In an electrolyser stack, this plate between cells passes 150 A, spreads water over one face and collects 30 bar hydrogen from the other. Millimetres from its centre.

- Active area 107 × 140 on both faces; films 162 square outside it.
- Water manifolds 8.5 × 48 at (-67, 13) and (-67, -41); gas manifold of 6 at (-67, 53). All repeat half a turn round.
- Dowels of 4 at (-71, 69), (71, -69), (65, 75).
- Water-face rubber: rings of radius 5 round the gas manifolds; a bead 78 from the centre lines, which steps inside the dowels, 5.1 from their middles, and does the same half a turn round.
- Gas-face rubber: a 111 × 144 loop with ears of radius 8 round the gas manifolds; loops 12.5 × 106 round the water manifolds.
- Lips are 1.2 × 0.9 and end 0.3 above the face; the bead is 1.2 × 0.8 and ends at it, as do ties at y = ±53 (water face) and ±14 (gas face).
- Wet oxygen and hydrogen, 70 °C; no protective coating to wear through.
- 10,200 a year.

Wet oxygen on one face and hydrogen on the other make a coated metal plate a risk. Heavily doped silicon conducts and survives bare; only the rib crests get titanium contacts. It is brittle, so I avoid sharp roots and keep solid webs.

The plate is 1.5 thick, 162 square, with corners on the 212 circle of the crystal. Each face has 56 channels, 1.2 wide and 0.4 deep at 2.5 pitch, which leaves ribs of 1.3 for the current and webs of 0.7. Three cross grooves at each end spread the water; one is enough for the gas. Feeds to the manifolds are only 0.8 wide, because sealed layers have to span them.

Lip grooves are 1.8 × 0.4, giving 0.7 of room for a 0.9 lip. The bead's groove is 0.62 deep. The thinnest spot, 0.48, is where the water face's ties cross a gas-face groove.

Diamond grinding forms the pattern; an etch then removes its cracks.

The model, in CadQuery:

```python
"""Bipolar plate. x and y start at its centre, seen from the water face; z starts at the gas face, and the water face is on top."""

import math
import cadquery as cq

CELL = 162
INGOT_D = 212  # the wafers' corners are what is left of the round crystal
WAFER_T = 1.5
WAFER_BEVEL = 0.15  # round the outline, against chipping
ACTIVE_W, ACTIVE_H, WINDOW_R = 107, 140, 2  # the active area, 150 cm2, and its corners' radius
LIP_LAP = 2
DOWEL_X, DOWEL_Y = 71, 69  # the pair, from the stack's axis
KEY_X, KEY_Y = 65, 75  # the third
DOWEL_HOLE = 4.2  # 0.2 over the dowels
CHANNELS, CHANNEL_STEP, CHANNEL_W = 56, 2.5, 1.2
FEED_W = 0.8  # narrow, since the sealed layers span the feeds under load
GROOVE_DEPTH = 0.4
ROOT_R, FIELD_R = 0.15, 0.8  # at the root of every wall, and at the flow field's corners
ANODE_HEADERS, CATHODE_HEADERS = 3, 1  # cross grooves at each end of the channels
HEADER_X = 52.5
PORT_X = -67
GAS_PORT_Y = 53
WATER_SLOT_Y = (13, -41)
WATER_SLOT_W, WATER_SLOT_L = 8.5, 48
GAS_MANIFOLD_D = 6
GROOVE_W = 1.8
BEAD_DEPTH = 0.62  # grooves of bead and ties; another lies behind them only where the anode's ties cross the ears
BEAD_INSET = 3  # from the wafer's edge and the dowel holes to the middle of the bead
RING_OFFSET, EAR_OFFSET = 2, 5  # from a manifold's edge to the middle of the lip that shuts it off, and of the one that takes it in
SEAL_BEND = 2.5  # least radius at the middle of a lip or bead
TIE_W = 0.8
TIE_PLAY = 0.25
EAR_R = GAS_MANIFOLD_D / 2 + EAR_OFFSET
WATER_MIDDLE, WATER_SPAN = sum(WATER_SLOT_Y) / 2, WATER_SLOT_Y[0] - WATER_SLOT_Y[1] + WATER_SLOT_L  # over both slots of one side


def both_halves(points):
    return [*points, *[(-x, -y) for x, y in points]]


WATER_SLOTS = both_halves([(PORT_X, y) for y in WATER_SLOT_Y])
GAS_PORTS = both_halves([(PORT_X, GAS_PORT_Y)])
DOWELS = [*both_halves([(-DOWEL_X, DOWEL_Y)]), (KEY_X, KEY_Y)]
ANODE_TIE = (BEAD_INSET - CELL / 2, PORT_X - GAS_MANIFOLD_D / 2 - RING_OFFSET, GAS_PORT_Y)  # from x, to x, at y
CATHODE_TIE = (PORT_X + WATER_SLOT_W / 2 + RING_OFFSET, -ACTIVE_W / 2 - LIP_LAP, WATER_MIDDLE)


def uprights(body, points):
    """The body's vertical edges that stand at the points."""
    return body.edges("|Z").filter(
        lambda e: any(math.dist((e.Center().x, e.Center().y), point) < 0.01 for point in points)
    )


def bead_loop(depth, grown=0):
    """What the middle of the bead encloses, grown all round. It gives way to the dowels, and is alike in both halves."""
    edge, berth = CELL / 2 - BEAD_INSET + grown, DOWEL_HOLE / 2 + BEAD_INSET - grown
    dowel_notch = (berth - DOWEL_X, DOWEL_Y - berth)
    key_notch = (KEY_X - berth, KEY_Y - berth)
    outline = both_halves([
        (-edge, dowel_notch[1]), dowel_notch, (dowel_notch[0], edge),
        (key_notch[0], edge), key_notch, (edge, key_notch[1]),
    ])
    notches = both_halves([dowel_notch, key_notch])
    turns = [point for point in outline if point not in notches]
    loop = cq.Workplane("XY").polyline(outline).close().extrude(depth)
    loop = uprights(loop, notches).fillet(berth)
    return uprights(loop, turns).fillet(SEAL_BEND + grown)


def cathode_lips(depth, grown=0):
    """What the middles of the cathode's lips enclose, grown all round: the active area with an ear round each gas manifold, and the water manifolds."""
    lap = 2 * (LIP_LAP + grown)
    ring = 2 * (RING_OFFSET + grown)
    ear_d = 2 * (EAR_R + grown)
    ears = (
        cq.Workplane("XY")
        .pushPoints(both_halves([(PORT_X / 2, GAS_PORT_Y)]))
        .slot2D(-PORT_X + ear_d, ear_d)
        .extrude(depth)
    )
    rooms = (
        cq.Workplane("XY")
        .rect(ACTIVE_W + lap, ACTIVE_H + lap)
        .extrude(depth)
        .edges("|Z")
        .fillet(WINDOW_R + LIP_LAP + grown)
        .union(ears)
    )
    roots = both_halves([(-ACTIVE_W / 2 - LIP_LAP - grown, GAS_PORT_Y + side * (EAR_R + grown)) for side in (1, -1)])
    water = (
        cq.Workplane("XY")
        .pushPoints(both_halves([(PORT_X, WATER_MIDDLE)]))
        .rect(WATER_SLOT_W + ring, WATER_SPAN + ring)
        .extrude(depth)
        .edges("|Z")
        .fillet(SEAL_BEND + grown)
    )
    return uprights(rooms, roots).fillet(SEAL_BEND - grown).union(water)


def anode_lips(depth, grown=0):
    """What the middles of the anode's lips enclose, grown all round: the gas manifolds."""
    return (
        cq.Workplane("XY")
        .pushPoints(GAS_PORTS)
        .circle(GAS_MANIFOLD_D / 2 + RING_OFFSET + grown)
        .extrude(depth)
    )


def band(enclosed, width, depth=GROOVE_DEPTH):
    return enclosed(depth, width / 2).cut(enclosed(depth, -width / 2))


def ties(start, end, y):
    """The ties' grooves. They reach to the middle of a lip, whose other half keeps an unbroken floor."""
    return (
        cq.Workplane("XY")
        .pushPoints(both_halves([((start + end) / 2, y)]))
        .slot2D(end - start, TIE_W + 2 * TIE_PLAY)
        .extrude(BEAD_DEPTH)
    )


def grooves(body):
    """What is taken out of a wafer's lower face at z = 0."""
    return body.faces(">Z").edges().chamfer(ROOT_R)  # the root's radius is drawn as its chord


def flow_field(headers, manifolds, mouth):
    """Parallel channels inside a border, cross grooves that spread the flow, and the feeds that open into each manifold's mouth."""
    rows = [(k - (CHANNELS - 1) / 2) * CHANNEL_STEP for k in range(CHANNELS)]
    width, height, feed_l = 2 * HEADER_X, 2 * rows[-1], abs(PORT_X) - HEADER_X
    inside = cq.Workplane("XY").rect(width - CHANNEL_W, height - CHANNEL_W).extrude(GROOVE_DEPTH)
    border = (
        cq.Workplane("XY")
        .rect(width + CHANNEL_W, height + CHANNEL_W)
        .extrude(GROOVE_DEPTH)
        .edges("|Z")
        .fillet(FIELD_R)
        .cut(inside)
    )
    channels = (
        cq.Workplane("XY")
        .rarray(CHANNEL_STEP, CHANNEL_STEP, 1, CHANNELS - 2)
        .rect(width, CHANNEL_W)
        .extrude(GROOVE_DEPTH)
    )
    feeds = (
        cq.Workplane("XY")
        .pushPoints([(x - math.copysign(feed_l / 2, x), row) for x, y in manifolds for row in rows if abs(row - y) + FEED_W < mouth / 2])
        .slot2D(feed_l + FEED_W, FEED_W)
        .extrude(GROOVE_DEPTH)
    )
    field = grooves(border).union(grooves(channels)).union(grooves(feeds))
    if headers > 1:
        cross = (
            cq.Workplane("XY")
            .pushPoints(both_halves([(HEADER_X - k * CHANNEL_STEP, 0) for k in range(1, headers)]))
            .rect(CHANNEL_W, height)
            .extrude(GROOVE_DEPTH)
        )
        field = field.union(grooves(cross))
    return field


def anode_grooves():
    """The water channels and the seal's grooves."""
    return [flow_field(ANODE_HEADERS, WATER_SLOTS, WATER_SLOT_L), grooves(band(anode_lips, GROOVE_W)),
            grooves(band(bead_loop, GROOVE_W, BEAD_DEPTH).union(ties(*ANODE_TIE)))]


def cathode_grooves():
    """The hydrogen channels and the seal's grooves."""
    return [flow_field(CATHODE_HEADERS, GAS_PORTS, GAS_MANIFOLD_D), grooves(band(cathode_lips, GROOVE_W)),
            grooves(ties(*CATHODE_TIE))]


def plain_wafer(thickness):
    ingot = cq.Workplane("XY").circle(INGOT_D / 2).extrude(thickness)
    return (
        cq.Workplane("XY")
        .rect(CELL, CELL)
        .extrude(thickness)
        .intersect(ingot)
        .faces("|Z")
        .edges()
        .chamfer(WAFER_BEVEL)
        .pushPoints(DOWELS)
        .circle(DOWEL_HOLE / 2)
        .cutBlind(thickness)
    )


thickness = WAFER_T

wafer = (
    plain_wafer(thickness)
    .pushPoints(WATER_SLOTS)
    .slot2D(WATER_SLOT_L, WATER_SLOT_W, 90)
    .cutBlind(thickness)
    .pushPoints(GAS_PORTS)
    .circle(GAS_MANIFOLD_D / 2)
    .cutBlind(thickness)
)
for groove in cathode_grooves():
    wafer = wafer.cut(groove)
for groove in anode_grooves():
    wafer = wafer.cut(groove.mirror("XY").translate((0, 0, thickness)))

result = wafer
```
